We need the cover for the left side of a racing quadcopter's body, 150,000 a year. It closes the side between canopy and rear top plate.

Datum: the frame's flat side, at the front fixing boss.
- Two bosses stand 1.9 mm off the side, for 1.6 mm screws: one at the datum, one 7.7 mm aft and 8.5 mm up.
- A 4.2 mm canopy boss passes through the cover 20.3 mm forward and 11 mm down.
- The frame's side opening must stay clear. Its corners, forward/up: 35.8/11.5, 18.8/18.8, 3.8/8.5, 14.8/-4.5.
- The frame's deck is 22 mm up. Above it, from 2 mm aft, the space belongs to the top plate and an arm's root. A shelf under that root stands out 3 mm; it starts 3.8 mm aft and is 1.6 mm thick, its top flush with the deck.
- A post for the fan, 4.2 mm thick and 6.3 mm high, stands on the deck 40.3 mm forward, its middle 4.2 mm inside the frame's side.
- The canopy laps closely over the front; stay within 4.6 mm of the frame's side.

Wind at 35 m/s sucks with 2 to 3 N. Outdoors, -10 to 40 °C.

Wind suction of 2 to 3 N is little for two screws, so the cover can be a thin shell. At this volume it is injection moulded, in PC-ABS for toughness in the cold, with a 1.3 mm wall.

The outside swells to 4.5 mm from the frame, just under what the canopy allows. A bevelled funnel leads in to the frame's opening, so the wall closes round the window without a loose edge. Each screw sits in a 3.5 mm well with a 1 mm floor that bears on the frame's boss. The canopy's boss gets a 4.7 mm hole.

Notches clear the deck's edge, the fan's post, the shelf and the arm's root. Where core and cavity shut on each other at the frame's side, the faces lean 4°, so that they close without rubbing. Inside corners round the window and the wells have 0.6 mm radii.

The model, in build123d:

```python
"""Left flank. x points out from the frame's side, y aft and z up; the brief's datum is at (21.8, 24.8, 82)."""

import functools
import math
from build123d import *

BOSS = 4.2
SMALL_CLEAR = 1.9
SMALL_WELL = 3.5
GAP = 0.15  # between neighbours
WALL_FILLET = 0.6
SHUT_OFF = 4  # degrees that a face leans where the halves of its mould shut on each other
REAR_TONGUE_Y = (28.6, 57.6)
FRAME_X = 21.8
FRAME_Z = (49, 104)
CANOPY_SCREWS = [(-26, 91), (4.5, 71)]  # y, z
FLANK_SCREWS = [(32.5, 90.5), (24.8, 82)]
FLANK_SEAT_X, FLANK_WALL = 23.7, 1.3
FLANK = [  # x, and the contour there
    (18.6, [(-20, 107, 6), (21, 122.6, 14), (68.5, 122, 2), (11, 52.5, 1.5), (4, 53.5, 1.5), (0, 68, 8), (-21, 88, 8)]),
    (22, [(-19.6, 105.4, 6), (21.5, 121, 14), (67, 120.8, 2), (10.8, 53, 1.5), (4.2, 53.9, 1.5), (0.2, 68.2, 8), (-20.7, 88.2, 8)]),
    (25, [(-18.4, 100.5, 6), (24, 117.6, 14), (62.4, 118.4, 2), (9.6, 54.6, 1.2), (4.6, 55.6, 1.2), (0.6, 68.6, 8), (-20, 88.6, 7)]),
    (26.3, [(-16.4, 94, 4), (25, 111.5, 12), (54.5, 113, 2), (8.4, 58, 0.8), (5, 59, 0.8), (1.4, 69.2, 8), (-18.4, 89.2, 3)])]
WINDOW_RIM = [(-17, 93.5, 3), (11, 106.5, 7), (25, 92, 7), (9, 72.5, 6)]
WINDOW = [(-11, 93.5, 2), (6, 100.8, 3), (21, 90.5, 3), (10, 77.5, 3)]
FAN_POST = (17.6, -15.5)
TOP_X = 25.35
TOP_FRONT = 26.8


def point(axis, h, u, v):
    """The point at h along an axis, with u and v on the other two."""
    return Vector({"X": (h, u, v), "Y": (u, h, v), "Z": (u, v, h)}[axis])


def rect(u0, u1, v0, v1, r=0):
    """The corners of a rectangle, with their radius."""
    return [(u0, v0, r), (u1, v0, r), (u1, v1, r), (u0, v1, r)]


def outline(corners, axis, h, inset=0):
    """A polygon (u, v, corner radius) across an axis, drawn in by inset."""
    spots = [Vector(u, v) for u, v, _ in corners]
    hand = math.copysign(1, sum(a.cross(b).Z for a, b in zip(spots, spots[1:] + spots[:1])))
    lift = lambda p: point(axis, h, p.X, p.Y)
    turns = []
    for k, (p, (*_, r)) in enumerate(zip(spots, corners)):
        a, b = (p - spots[k - 1]).normalized(), (spots[(k + 1) % len(spots)] - p).normalized()
        bend = math.atan2(a.cross(b).Z, a.dot(b))
        p += Vector(-a.Y - b.Y, a.X + b.X) * (hand * inset / (1 + a.dot(b)))
        r = r and max(r - inset * math.copysign(1, bend * hand), 0.2)
        run = r * abs(math.tan(bend / 2))
        turns.append([lift(q) for q in (p - a * run, p + (b - a).normalized() * (r / math.cos(bend / 2) - r), p + b * run)])
    edges = []
    for (start, middle, end), following in zip(turns, turns[1:] + turns[:1]):
        if (end - start).length > 1e-6:
            edges.append(Edge.make_three_point_arc(start, middle, end))
        edges.append(Edge.make_line(end, following[0]))
    return Face(Wire(edges))


def lofted(faces, ruled=False):
    return Solid.make_loft([f.outer_wire() for f in faces], ruled)


def prism(corners, axis, h0, h1, draft=0, inset=0):
    """The outline from h0 to h1, narrowing toward h1 by the draft angle."""
    start = outline(corners, axis, h0, inset)
    if not draft:
        return Solid.extrude(start, point(axis, h1 - h0, 0, 0))
    return lofted([start, outline(corners, axis, h1, inset + abs(h1 - h0) * math.tan(math.radians(draft)))], True)


def slab(x0, x1, y0, y1, z0, z1):
    """A block between six faces."""
    return prism(rect(x0, x1, y0, y1), "Z", z0, z1)


def rod(start, end, d, draft=0):
    """A round boss or hole, of diameter d at its end and wider at its start by the draft angle."""
    way = Vector(end) - Vector(start)
    at, grow = Plane(start, z_dir=way), way.length * math.tan(math.radians(draft))
    return Solid.make_cone(d / 2 + grow, d / 2, way.length, at) if draft else Solid.make_cylinder(d / 2, way.length, at)


def peg(axis, u, v, h0, h1, d, draft=0):
    """A rod along an axis."""
    return rod(point(axis, h0, u, v), point(axis, h1, u, v), d, draft)


def funnel(inset=0):
    """The bevelled window of a flank."""
    return lofted([outline(WINDOW, "X", FRAME_X - 0.3, inset), outline(WINDOW_RIM, "X", FLANK[-1][0] + 0.2, inset)], True)


def flank_form():
    """A flank's outer form."""
    return lofted([outline(corners, "X", x) for x, corners in FLANK])


def flank_room(share=1):
    """What lies behind that share of a flank's wall."""
    wall = FLANK_WALL * share
    with BuildPart() as room:
        loft([outline(corners, "X", x - wall * part, wall * (1.1 - part)) for (x, corners), part in zip(FLANK, (0.1, 0.2, 0.5, 1.05))])
        split(bisect_by=Plane.YZ.offset(room.part.bounding_box().max.X - 0.01), keep=Keep.BOTTOM)  # a flat ceiling spans the loft's crest
        extrude(Face(room.faces().filter_by(Plane.YZ).sort_by(Axis.X)[-1].outer_wire()), 0.3, dir=(-1, 0, 0))
        add(funnel(-1.7 * share), mode=Mode.SUBTRACT)
        for y, z in FLANK_SCREWS:
            add(peg("X", y, z, 27, FLANK_SEAT_X + 1 - share, SMALL_WELL + 1.9 * share, 1), mode=Mode.SUBTRACT)
        roots = room.faces().filter_by(Plane.YZ).sort_by(Axis.X)[-1].inner_wires()  # of the window's bevel and the screws' wells
        fillet([edge for root in roots for edge in root.edges()], WALL_FILLET * share)
    return room.part


def flank_notches():
    """Room for the fan's post, the frame's side, and the rear arm's root with the frame's shelf."""
    deck, back = FRAME_Z[1], FLANK[0][0] - 1
    leaning = lambda corners, x: prism(corners, "X", x, back, -SHUT_OFF)
    return [leaning(rect(-60, FAN_POST[1] + 2.4, deck, 150), FAN_POST[0] + 2.4), leaning(rect(-60, 99, 20, deck + 0.2), FRAME_X + 0.1),
            slab(-20, TOP_X - 0.45, REAR_TONGUE_Y[0] - GAP, 99, deck - 1.75, 150),
            prism([(TOP_FRONT, deck - 0.25, 3.6), (99, deck - 0.25, 0), (99, 150, 0), (TOP_FRONT, 150, 0)], "X", -20, 30)]


@functools.cache
def make_left_flank():
    with BuildPart() as flank:
        add(flank_form())
        add(flank_room(), mode=Mode.SUBTRACT)
        add(funnel(), mode=Mode.SUBTRACT)
        for notch in flank_notches():
            add(notch, mode=Mode.SUBTRACT)
        add(peg("X", *CANOPY_SCREWS[1], 20, 30, BOSS + 0.5), mode=Mode.SUBTRACT)
        for y, z in FLANK_SCREWS:
            add(peg("X", y, z, FLANK_SEAT_X + 1, 30, SMALL_WELL), mode=Mode.SUBTRACT)
            add(peg("X", y, z, 20, 30, SMALL_CLEAR), mode=Mode.SUBTRACT)
    return flank.part


result = make_left_flank()
```
